- The front shell of a drone's tilting camera head.
- Datum: the pitch axis, at the camera's mid-width.
- Camera: body 30 wide and 39 high, centred, from 18 mm behind the axis to 15 ahead.
- Lens bezel: a plate with round ends, 24 x 43 mm and 1.15 thick, centred 2 mm below the axis, its face 28 ahead. Lens hoods behind it: 21.5 mm across at 7.5 above the axis, and 13.5 across at 15 below.
- Rear shell: 38 x 53 mm outside with 4.5 mm chamfers. The seam slants from 20 mm behind the axis on the right to 8 behind on the left.
- Two 2.2 mm tapping screws come from behind, 23 mm above and below the axis, and enter 13 mm behind it.
- On the left, motor screw heads lie within 8.5 mm of the axis, under a cheek of the rear shell.
- Nothing may reach beyond 42 mm from the axis: the ground is near.
- The head tilts down by up to 120 degrees, and meets its stop 4 degrees beyond. The roll motor's bracket stands 37.2 mm behind the axis.
- 3,000 a year, outdoors.

The shell has to turn a rectangular camera body into a round-ended lens face while it stays within the swing. It keeps the 38 x 53 mm section, barely narrowing, to 14 mm ahead of the axis, and then slopes to a 27 x 46 mm face. The farthest point is about 37.5 mm from the axis. At 120 degrees of tilt it comes 35.7 mm behind the axis, and clears the roll motor's bracket by about 1.5 mm. At the stop, at 124 degrees, it comes 36.4 mm behind, and about 0.8 mm is left.

PC-ABS with 1.3 mm walls, thinning to about 1 mm in the underside just behind the bezel's ledge, is enough, since the camera is not carried by this shell. The outside tapers toward the front, so it draws along the line of sight and parts at the slanting seam.

The bezel drops into a recess 1.2 mm deep and is glued to a 1 mm ledge. The opening inside the ledge, 22.4 mm wide, passes both hoods.

Two bosses of 4.6 mm take the tapping screws and clear the camera by about 1 mm. In a plain draw they would run on solid for nearly 30 mm ahead of their 8 mm holes, over 5 mm thick together with the wall, and leave sink marks along the top and the underside. So each boss is only 10 mm long, and a lifter in the mould forms the space ahead of it, then moves 5 mm inward to pass the boss. Beside the hole the plastic is still about 2.5 mm thick out to the skin, so a faint mark may remain over those 10 mm. A notch 20 mm high in the left side makes room for the motor's screw heads, and the cheek hides it.

The model, in CadQuery:

```python
"""Head front. The pitch axis at the camera's mid-width lies at x = -9, y = -145, z = 46.5; x points left, -y ahead and z up."""

from math import radians, tan
import cadquery as cq

GIMBAL_Z = 46.5
PITCH_Y = -145
HEAD_X, HEAD_W, HEAD_H, HEAD_FACET, HEAD_WALL = -9, 38, 53, 4.5, 1.3
FACE_Y = -173
BROW_Y = -159
SPLIT_Y = (-125, -137)
FACE_W, FACE_H, FACE_Z, BEZEL_T = 27, 46, 44.5, 1.2
BACK_SCREW_Z = 23
BOSS_L = 10  # a lifter in the mould forms the space ahead of each screw boss


def slope(angle):
    return tan(radians(angle))


def head_loft(sections, wall=0.0):
    """A body along y through rectangles: y, width, height, corner radius (negative: a chamfer) and the height of the middle."""
    outlines = []
    for y, width, height, r, z in sections:
        outline = cq.Sketch().rect(width - 2 * wall, height - 2 * wall).vertices()
        if r > 0:
            outline = outline.fillet(r - wall)
        else:
            outline = outline.chamfer(-r - 2 * wall * slope(22.5) / 2 ** 0.5)
        outlines.append(outline.moved(cq.Location((0, z, -y))))
    return cq.Workplane("XZ", origin=(HEAD_X, 0, 0)).placeSketch(*outlines).loft(ruled=True)


def head_section(y, less=0.0):
    return y, HEAD_W - less, HEAD_H - less, -HEAD_FACET, GIMBAL_Z


def stadium(y, less):
    return y, FACE_W - less, FACE_H - less, (FACE_W - less) / 2 - 0.1, FACE_Z


def behind_seam():
    """All that lies behind the head's slanting seam."""
    right, left = cq.Vector(HEAD_X - HEAD_W / 2, SPLIT_Y[0]), cq.Vector(HEAD_X + HEAD_W / 2, SPLIT_Y[1])
    a, b = right * 2 - left, left * 2 - right
    return (
        cq.Workplane("XY", origin=(0, 0, -20))
        .polyline([(a.x, a.y), (b.x, b.y), (b.x, -60), (a.x, -60)])
        .close()
        .extrude(140)
    )


BACK_SCREWS = [(HEAD_X, GIMBAL_Z + side * BACK_SCREW_Z) for side in (1, -1)]
BACK_JOINT = sum(SPLIT_Y) / 2 - 1  # where the bosses of the two shells meet


def head_front_room():
    room = head_loft([head_section(SPLIT_Y[0] + 2), head_section(BROW_Y + 0.6, 0.9), stadium(FACE_Y + BEZEL_T + 1, -1)], HEAD_WALL)
    boss = cq.Solid.makeCone(4.6 / 2, 4.6 / 2 + BOSS_L * slope(0.6), BOSS_L)
    bosses = cq.Workplane("XZ", origin=(0, BACK_JOINT, 0)).pushPoints(BACK_SCREWS).eachpoint(boss, True)
    notch = (
        cq.Workplane("XZ", origin=(9.5, SPLIT_Y[0], GIMBAL_Z))
        .rect(9, 20)
        .extrude(SPLIT_Y[0] - (PITCH_Y - 10), taper=1)
    )  # hidden by the cheek
    screws = cq.Workplane("XZ", origin=(0, BACK_JOINT + 1, 0)).pushPoints(BACK_SCREWS).circle(1.75 / 2).extrude(9)
    return room.cut(bosses).union(notch).union(screws)


def head_window():
    opening = head_loft([stadium(FACE_Y - 1, 2.6), stadium(FACE_Y + BEZEL_T, 2.6)])
    return opening.union(head_loft([stadium(FACE_Y, 4.6), stadium(FACE_Y + 3, 4.6)]))


def make_head_front():
    shell = head_loft([head_section(SPLIT_Y[0]), head_section(BROW_Y, 0.9), stadium(FACE_Y, 0)])
    return shell.cut(behind_seam()).cut(head_front_room()).cut(head_window())


result = make_head_front()
```
